In an automatic screwdriver's head, an air cylinder's 6 mm push rod drives the tool slide down through a spring and pulls it up by two M6 nuts; a link between rod and slide is wanted, 300 a year. The rod's axis runs 9 mm in front of the slide's face, which has two M4 clearance holes on one level, 8 mm to each side of the axis. The 12 mm spring presses from above with up to 121 N, the nuts bear from below, and the driver's housing comes to within 19 mm of the axis on the left.

The rod must slide through the link by the spring's give, so the link is a block with a reamed 6.2 mm bore, chamfered at its upper end. It is milled from 6061, 26 mm wide, 17 mm deep and 14 mm high.

Its top is the spring's seat and its underside the nuts' seat. The block reaches 8 mm in front of the axis and 9 mm behind it, so both the 12 mm spring and the nuts' 11.5 mm corners bear fully. At the left it ends 13 mm from the axis, 6 mm short of the driver.

Pushing 9 mm in front of the slide tips the block with 121 x 9 = 1.1 N m. The two M4 screws sit at mid-height, 7 mm from the lower edge on which it would pivot, so they share 156 N. That is light work for M4 screws that reach 7 mm into 10 mm of thread. About 3 mm of metal stay between each thread and the bore.

The part in CadQuery (millimetres):

```python
"""Push block. Origin: 37 mm to the left of the rod's axis, 15 mm in front of it and 81 mm below the block's underside; y points to the slide, z up."""

import cadquery as cq


def grid(across, along):
    return [(a, b) for a in across for b in along]


def pair(size):
    return (-size / 2, size / 2)


PITCH = {3: 0.5, 4: 0.7, 5: 0.8, 6: 1, 8: 1.25}
LEAD_IN = 0.5
GUIDE = {15: (15, 10, 40, 32, 42, 16, 4, grid(pair(20), pair(25))), 12: (12, 8, 25, 27, 45, 13, 3, grid(pair(20), pair(20)))}  # MGN15C, MGN12H
LUG_Z = (16, 28)
Z_BACK = 352
Z_SHELF = -49
BIT_Y = 196
SLIDE_PLATE = (120, 10)
HEAD_PLATE = (88, 12)
DRIVER_SLIDE = (44, 9, 130)
SEAT = 1
CYLINDER_AT = (37, 15)
PUSH_X, PUSH_Z, PUSH_SCREWS = (24, 50), (81, 95), grid((29, 45), (88,))
PUSH_BORE = 6.2

SLIDE_BACK = Z_BACK + Z_SHELF - GUIDE[12][5] - LUG_Z[1]
HEAD_BACK = SLIDE_BACK - SLIDE_PLATE[1]
FEED_RAIL_Y = HEAD_BACK - HEAD_PLATE[1] + SEAT
DRIVER_BACK = FEED_RAIL_Y - GUIDE[12][5] + SEAT
CLAMP_BACK = DRIVER_BACK - DRIVER_SLIDE[1] - BIT_Y

PUSH_FRONT = CYLINDER_AT[1] - 8

result = (
    cq.Workplane("XY", origin=(PUSH_X[0], PUSH_FRONT, PUSH_Z[0]))
    .box(PUSH_X[1] - PUSH_X[0], CLAMP_BACK - PUSH_FRONT, PUSH_Z[1] - PUSH_Z[0], centered=False)
    # bore for the rod, with a lead-in at the top
    .faces(">Z")
    .workplane(origin=(*CYLINDER_AT, PUSH_Z[1]))
    .hole(PUSH_BORE)
    .faces(">Z")
    .edges("%CIRCLE")
    .chamfer(LEAD_IN)
    # M4 threads in the back, each with its deeper core hole
    .copyWorkplane(cq.Workplane("XZ", origin=(0, CLAMP_BACK, 0)))
    .pushPoints(PUSH_SCREWS)
    .circle(4 / 2)
    .cutBlind(10)
    .pushPoints(PUSH_SCREWS)
    .circle(round(4 - PITCH[4], 1) / 2)
    .cutBlind(10 + 3 * PITCH[4])
)
```
